The slide carries a grinding spindle up and down a column. Datum: spindle axis and wheel face.

- Four rail blocks, faces 222 behind, 110 to each side, 100 and 375 up; each has M8 threads 40 x 40 apart.
- Spindle body 169.95 mm, held from above at 330 by three M10 screws and three M10 x 1.25 jacks, alternating on 210 mm. It must tilt 0.1°. Its spent air leaves in front at 230, by a G1/8 silencer.
- Ball nut 272 behind: body 50 mm, 40 long, flange seat at 257, six M8 screws on 65 mm.
- Chamber wall 171 behind, with a slot 240 wide. Shields close it above and below, on M5 screws 105 to each side, 154 behind.
- Greaser on either side: two M5, 202 behind, 198 and 278 up.

The cut lifts with 300 N, 123 mm in front; the drive peaks at 8000 N. 60 a year.

Stiffness and a shape with a bore, a neck and a lug call for a casting. At 60 a year a wooden pattern with core boxes, moulded in sand, suits it; a foam one would be lost with each casting. The GJL-300 is stress relieved before milling and boring, so it keeps its shape.

A 300 x 388 mm plate, 30 mm thick, spans the four blocks. The cut tips it with 300 x 0.395 = 119 N m about the screw, or 119 / 0.275 = 430 N on each pair. Raised pads keep the milling small, and the block screws go in from the front, above and below the neck.

The neck is 236 mm wide and clears the slot by 2 mm a side. It is cored from behind; solid, it would be a lump 130 mm thick that cools last. The spindle's bore is 170.6 mm, loose enough for the tilt.

The nut's lug is 88 mm wide and 42 thick. At its root the drive causes 8000 x 55 / 25,900 = 17 MPa.

The model, in FreeCAD:

```python
"""Slide."""

import math
import FreeCAD as App
import Part
from FreeCAD import Vector

CLEAR = {3: 3.4, 4: 4.5, 5: 5.5, 6: 6.6, 8: 9, 10: 11, 12: 13.5, 16: 17.5}
SINK = {5: 10, 6: 11, 8: 14, 10: 17.5, 12: 20, 16: 26}
G18 = 9.728
BED_RELIEF = 5
CAST_FILLET = 8
DEEP = {3: 10, 4: 10, 5: 14, 6: 15, 8: 22, 10: 25, 12: 30, 16: 33, 20: 45}  # blind tapped holes
SPINDLE_D = 170
AIR_VENT = 230
VENT_ANGLE = 270
SPINDLE_FLANGE = 236
SPINDLE_PCD = 210
HOLDER_BORE = SPINDLE_D + 0.6
HOLDER_Z, HOLDER_TOP, SLIDE_Z, SLIDE_TOP, SLIDE_W, SLIDE_FRONT, SLIDE_BACK = 150, 330, 45, 433, 300, 187, 222
BLOCKS_Z = (100, 375)
BLOCK_PITCH = 40
LUG_Z = 215
LUG_TOP = 257
WAY_X = 110
SCREW_Y = 272
NUT_PCD = 65
GREASE_Y = SLIDE_BACK + 9
LUBRICATOR_Z = 238
LUBRICATOR_HALF = (29, 40)


def circle(pcd, count, start=0.0):
    """Points evenly spaced on a pitch circle."""
    return [polar(pcd / 2, start + 360 * k / count) for k in range(count)]


def polar(radius, angle):
    return (radius * math.cos(math.radians(angle)), radius * math.sin(math.radians(angle)))


def grid(us, vs):
    return [(u, v) for u in us for v in vs]


def corners(u, v):
    return grid((-u, u), (-v, v))


def about(centres, points):
    return [(cu + u, cv + v) for cu, cv in centres for u, v in points]


BLOCK_SCREWS = corners(BLOCK_PITCH / 2, BLOCK_PITCH / 2)
SLIDE_SCREWS = about(grid((-WAY_X, WAY_X), BLOCKS_Z), BLOCK_SCREWS)
NUT_SCREWS = [polar(NUT_PCD / 2, a) for a in (-45, 0, 45, 135, 180, 225)]
LUBRICATOR_HOLES = about([(GREASE_Y, LUBRICATOR_Z)], corners(*LUBRICATOR_HALF)[:2])  # in both sides of the slide, which serves either column
SPINDLE_ADJUSTERS = circle(SPINDLE_PCD, 3)
SPINDLE_SCREWS = circle(SPINDLE_PCD, 3, 60)
SHIELD_SCREWS = grid((-105, 105), (154,))
ORIGIN = ((0, 0),)
XY = App.Placement()
XZ = App.Placement(Vector(), App.Rotation(Vector(1, 0, 0), 90))  # normal -y
YZ = App.Placement(Vector(), App.Rotation(Vector(1, 1, 1), 120))  # normal +x


def radial(angle, z=0.0):
    """The plane whose normal points outward at this angle and height."""
    return App.Placement(Vector(0, 0, z), App.Rotation(Vector(0, 0, 1), angle + 90) * XZ.Rotation)


def block(x0, x1, y0, y1, z0, z1):
    return Part.makeBox(x1 - x0, y1 - y0, z1 - z0, Vector(x0, y0, z0))


def pad(w, h, z0, z1, at=ORIGIN, r=0.0, plane=XY):
    shapes = []
    for u, v in at:
        shape = block(u - w / 2, u + w / 2, v - h / 2, v + h / 2, z0, z1)
        if r:
            upright = [e for e in shape.Edges if abs(e.Vertexes[0].Z - e.Vertexes[1].Z) > 0.01]
            shape = shape.makeFillet(r, upright)
        shapes.append(shape.transformed(plane.toMatrix()))
    return shapes


def holes(d, z0, z1, at=ORIGIN, plane=XY):
    return [
        Part.makeCylinder(d / 2, abs(z1 - z0), Vector(u, v, min(z0, z1))).transformed(plane.toMatrix())
        for u, v in at
    ]


def counterbores(size, mouth, seat, end, at, plane=XY):
    """Holes for cap screws whose heads bear at seat."""
    return holes(SINK[size], mouth, seat, at, plane) + holes(CLEAR[size], seat, end, at, plane)


LUG_HALF, LUG_END, LUG_CAST, NUT_SEAT, SLIDE_SCREW_SEAT, VENT_FACE = 44, SCREW_Y + 40, SCREW_Y + 43, 50, 20, 18


def slide_casting(stock=0.0):
    """With so much stock on its faces and in its bore."""
    back, middle = SLIDE_BACK - BED_RELIEF, (SLIDE_TOP + SLIDE_Z) / 2
    slide = pad(SLIDE_W, SLIDE_TOP - SLIDE_Z, -back, -SLIDE_FRONT, [(0, middle)], r=CAST_FILLET, plane=XZ)[0]
    slide = slide.makeFillet(3, [e for e in slide.Edges if e.BoundBox.YLength < 1])
    slide = slide.fuse([
        Part.makeCylinder(SPINDLE_FLANGE / 2, HOLDER_TOP - HOLDER_Z + 2 * stock, Vector(0, 0, HOLDER_Z - stock)),
        block(-SPINDLE_FLANGE / 2, SPINDLE_FLANGE / 2, 0, SLIDE_FRONT, HOLDER_Z - stock, HOLDER_TOP + stock),
    ]).removeSplitter()
    slide = slide.cut(pad(SPINDLE_FLANGE - 44, HOLDER_TOP - HOLDER_Z - 44, -back, -110, [(0, (HOLDER_TOP + HOLDER_Z) / 2)], r=15, plane=XZ))  # the neck is cored from behind
    slide = slide.fuse(block(-LUG_HALF, LUG_HALF, SLIDE_FRONT, back, HOLDER_Z, HOLDER_TOP)).removeSplitter()
    slide = slide.fuse(
        pad(2 * LUG_HALF, LUG_CAST - SLIDE_FRONT, LUG_Z - stock, LUG_TOP + stock, [(0, (LUG_CAST + SLIDE_FRONT) / 2)], r=CAST_FILLET - 2)
        + pad(66, 80, -SLIDE_BACK - stock, -back, grid((-WAY_X, WAY_X), BLOCKS_Z), r=4, plane=XZ)
    ).removeSplitter()
    return slide.cut(holes(HOLDER_BORE - 2 * stock, SLIDE_Z, SLIDE_TOP))


vent = radial(VENT_ANGLE, AIR_VENT)
slide = slide_casting()
cuts = holes(10, HOLDER_TOP - DEEP[10], HOLDER_TOP, SPINDLE_SCREWS + SPINDLE_ADJUSTERS)
cuts += holes(5, HOLDER_TOP - DEEP[5], HOLDER_TOP, SHIELD_SCREWS)
cuts += holes(5, HOLDER_Z, HOLDER_Z + DEEP[5], SHIELD_SCREWS)
cuts += counterbores(8, -SLIDE_FRONT, SLIDE_SCREW_SEAT - SLIDE_BACK, -SLIDE_BACK, SLIDE_SCREWS, XZ)
cuts += holes(NUT_SEAT, LUG_Z, LUG_TOP, [(0, SCREW_Y)])
cuts.append(block(-LUG_HALF, LUG_HALF, LUG_END, LUG_CAST, LUG_Z, LUG_TOP))
cuts += holes(8, LUG_TOP - DEEP[8], LUG_TOP, about([(0, SCREW_Y)], NUT_SCREWS))
for side in (-1, 1):
    cuts += holes(5, side * (SLIDE_W / 2 - DEEP[5]), side * SLIDE_W / 2, LUBRICATOR_HOLES, YZ)
slide = slide.cut(cuts)
slide = slide.cut(holes(G18, 0, SPINDLE_FLANGE / 2 + 1, plane=vent))
slide = slide.cut(holes(VENT_FACE, SPINDLE_FLANGE / 2 - 1, SPINDLE_FLANGE / 2 + 1, plane=vent))

result = slide.removeSplitter()
Part.show(result)
```
